All plugs of a moving fixture end at one fixed panel, and this part is that panel. It hangs under a machine's support plate behind an air cylinder 53 mm wide; measure from the cylinder's rear face and the support's underside. Two M5 screws come down through the support, 32 mm apart and 24 mm behind the cylinder. The panel carries five M8 feed-throughs, with 10 mm necks and 13 mm faces, and two tube unions with 12 mm necks. The fixture's lines plug in from behind. The machine's plugs come in from the side and need 30 mm free between cylinder and connector tails, which reach 14 mm in front of the panel's rear face. Someone will pull on it: allow 150 N at the lower edge, forwards or down. Plan for 60 a year.

One folded angle does it: a foot under the support and a panel 52 mm wide and 63 mm high. The panel's rear face stands 48 mm behind the cylinder, so 34 mm stay free in front of the connector tails.

The hand load sets the sheet. The weakest section runs through the two 12.3 mm union holes, where only 27.4 mm of width remain. A forward pull of 150 N acts 43 mm below it and gives about 200 MPa in 2.66 mm sheet. In 2 mm sheet it would be about 350 MPa, right at the yield of S355, so the thicker sheet stays.

The connectors stand in rows of two, three and two. Those in the row of three are 18 mm apart, which leaves 5 mm between their faces. All holes are laser-cut before folding to a 4 mm inside radius. The foot is tapped M5, so no nuts are needed, and the part is zinc plated.

The model, in FreeCAD:

```python
"""Connector bracket. It hangs from the host's support. The module's lines plug in from behind; the host's come from the side, between panel and lift cylinder"""

import math

import FreeCAD as App
import Part
from FreeCAD import Vector

SHEET_T, BEND_R, PANEL_W, PANEL_H, PANEL_Y, PANEL_R = 2.66, 4, 52, 63, 48, 4
FOOT_HOLES = [(-16, 24), (16, 24)]  # tapped for the host's M5 screws
SOCKETS = [(-9, -53), (9, -53), (-18, -37), (0, -37), (18, -37)]  # lift down, lift up, part, stop out, stop in
UNIONS = [(-10, -20), (10, -20)]  # stop in, stop out
SOCKET_D = 10
UNION_D = 12
PANEL_PLAY = 0.3


def from_behind(points, y, diameter):
    """Cutters through the panel at points (x, z), from its back face at y."""
    return [Part.makeCylinder(diameter / 2, SHEET_T + 2, Vector(x, y + 1, z), Vector(0, -1, 0)) for x, z in points]


inside = PANEL_Y - SHEET_T
bend_y, bend_z = inside - BEND_R, -SHEET_T - BEND_R  # centre of the bend


def at(y, z):
    return Vector(-PANEL_W / 2, y, z)


def bend(radius):
    """The quarter arc of the bend, from the foot to the panel."""
    middle = radius * math.sqrt(0.5)
    return Part.Arc(at(bend_y, bend_z + radius), at(bend_y + middle, bend_z + middle),
                    at(bend_y + radius, bend_z)).toShape()


profile = Part.Wire([
    Part.makeLine(at(0, 0), at(0, -SHEET_T)),
    Part.makeLine(at(0, -SHEET_T), at(bend_y, -SHEET_T)),
    bend(BEND_R),
    Part.makeLine(at(inside, bend_z), at(inside, -PANEL_H)),
    Part.makeLine(at(inside, -PANEL_H), at(PANEL_Y, -PANEL_H)),
    Part.makeLine(at(PANEL_Y, -PANEL_H), at(PANEL_Y, bend_z)),
    bend(BEND_R + SHEET_T),
    Part.makeLine(at(bend_y, 0), at(0, 0)),
])
bracket = Part.Face(profile).extrude(Vector(PANEL_W, 0, 0))

corners = []
for e in bracket.Edges:
    c = e.CenterOfMass
    if abs(abs(c.x) - PANEL_W / 2) < 0.01 and (abs(c.y) < 0.01 or abs(c.z + PANEL_H) < 0.01):
        corners.append(e)
bracket = bracket.makeFillet(PANEL_R, corners)

holes = from_behind(SOCKETS, PANEL_Y, SOCKET_D + PANEL_PLAY)
holes += from_behind(UNIONS, PANEL_Y, UNION_D + PANEL_PLAY)
holes += [Part.makeCylinder(5 / 2, SHEET_T + 2, Vector(x, y, -SHEET_T - 1)) for x, y in FOOT_HOLES]

result = bracket.cut(holes)
Part.show(result)
```
